A 6.7 kg plug-in card finds its place in the chassis by two steel pins at its rear edge. Design the holder that fixes one pin to the circuit board.

- The pin is 5 mm in diameter. Its axis runs 5 mm above the board, square to the rear edge, and its tip must stand 32 mm beyond that edge.
- The board is 3 mm thick. Its underside is open to a screwdriver; from above, other parts are in the way.
- A steel frame's foot lies 5 to 6.2 mm above the board, from 16 to 36 mm ahead of the rear edge. A notch 10 mm wide, from 16 to 28 mm, is left in it for the holder.
- Nothing but the pin may pass the board's rear edge.
- Load: 40 N in any direction across the pin's tip, about 0.6 of the card's weight, at each insertion.
- Quantity: 8,000 a year.

I need a stiff seat for a pressed pin inside a 10 mm notch, fixed from below. A length of 8 × 10 mm aluminium 6061-T6 bar does it: saw, drill and tap, with no other shaping. It clears the notch by 1 mm a side.

The pin's hole is 4.95 mm across and 10 mm deep, at half the bar's height, which puts the axis 5 mm above the board. That leaves 1.5 mm of metal on each side for the press fit.

Two M3 threads run up through the bar, 4 and 12 mm from its front end. The rear one stops 2.5 mm short of the pin's hole. With the bar 26 mm long and the pin 33 mm out, 40 N sideways acts 51 mm from the screws' middle. Each screw then takes about 40 × 51 / 8 = 255 N from the twist, well within an M3.

The model, in CadQuery:

```python
"""Guide block. It stands on the board at z = 0 with its front end at y = 0; the board's rear edge is at y = 27."""

import cadquery as cq

M3 = 3
BLOCK_W = 8
BLOCK_H = 10
BLOCK_L = 26
GUIDE_HOLE, GUIDE_SEAT = 4.95, 10  # the pin's knurled tail is pressed in
BLOCK_SCREWS = (4, 12)

result = (
    cq.Workplane("XY")
    .box(BLOCK_W, BLOCK_L, BLOCK_H, centered=(True, False, False))
    .faces(">Z")
    .workplane(origin=(0, 0, 0))
    .pushPoints([(0, y) for y in BLOCK_SCREWS])
    .hole(M3)
    .faces(">Y")
    .workplane(origin=(0, 0, BLOCK_H / 2))
    .hole(GUIDE_HOLE, GUIDE_SEAT)
)
```
